Each busbar in a battery module is connected to a circuit board so that its voltage can be read. The connecting piece is what we need.

- Busbar: copper, 4 mm thick. Board: 1.6 mm laminate. Their outer faces are level, with a 2 mm gap between their edges.
- One end is laser-welded to the bar, the other soldered to the board.
- Bar and board can shift about 0.2 mm against each other as they warm; the solder must not carry that.
- Current: 0.1 A.
- An insulating wall stands 3.5 mm above the faces.
- Along the bar's edge, 5 mm is free for it.
- 4.5 million a year.

The current is tiny, so movement decides the shape. A straight strip would pass every shift of the bar into the solder. I put an upright loop over the gap, 2.4 mm wide and 2.4 mm high on its centreline, which flexes instead.

The strip is 0.1 mm copper, 4 mm wide: the same metal as the bar for the weld, and thin for the sake of the shift. With a loop as wide as it is high, 0.2 mm of movement strains the copper at the bends by about 0.2 × 0.1 / 2.4² = 0.35%, which copper stands for tens of thousands of warm-ups. A strip of 0.3 mm would be strained by 1%, so it would yield each time and could crack after a few thousand. The loop's top is 2.5 mm above the faces, 1 mm below the insulating wall.

Overall length is 12 mm, which leaves a flat foot of a little over 4 mm on each side for weld and solder. Inside bend radii are 0.3 mm, three thicknesses, and the feet have rounded corners. At millions a year it comes off a progressive die, and both ends are alike, so it can't be fitted the wrong way round.

CAD program (build123d, mm):

```python
"""Sense tab."""

from build123d import *

CUT_R = 1
TAB_L = 12
TAB_W = 4
TAB_T = 0.1  # thin, so that the loop's bends outlast the shifts
LOOP_W, LOOP_H, LOOP_R = 2.4, 2.4, 0.3  # the relief loop between a tab's weld and its solder


def sheet(length, width, thickness):
    with BuildPart() as piece:
        with BuildSketch():
            RectangleRounded(length, width, CUT_R)
        extrude(amount=thickness)
    return piece.part


half = [(TAB_L, TAB_T / 2), (LOOP_W / 2, TAB_T / 2), (LOOP_W / 2, LOOP_H + TAB_T / 2)]
with BuildPart() as tab:
    with BuildSketch(Plane.XZ):
        with BuildLine():
            FilletPolyline(*half, *[(-x, z) for x, z in half[::-1]], radius=LOOP_R + TAB_T / 2)
            offset(amount=TAB_T / 2)
        make_face()
    extrude(amount=TAB_W, both=True)
    add(sheet(TAB_L, TAB_W, 2 * LOOP_H), mode=Mode.INTERSECT)

result = tab.part
```
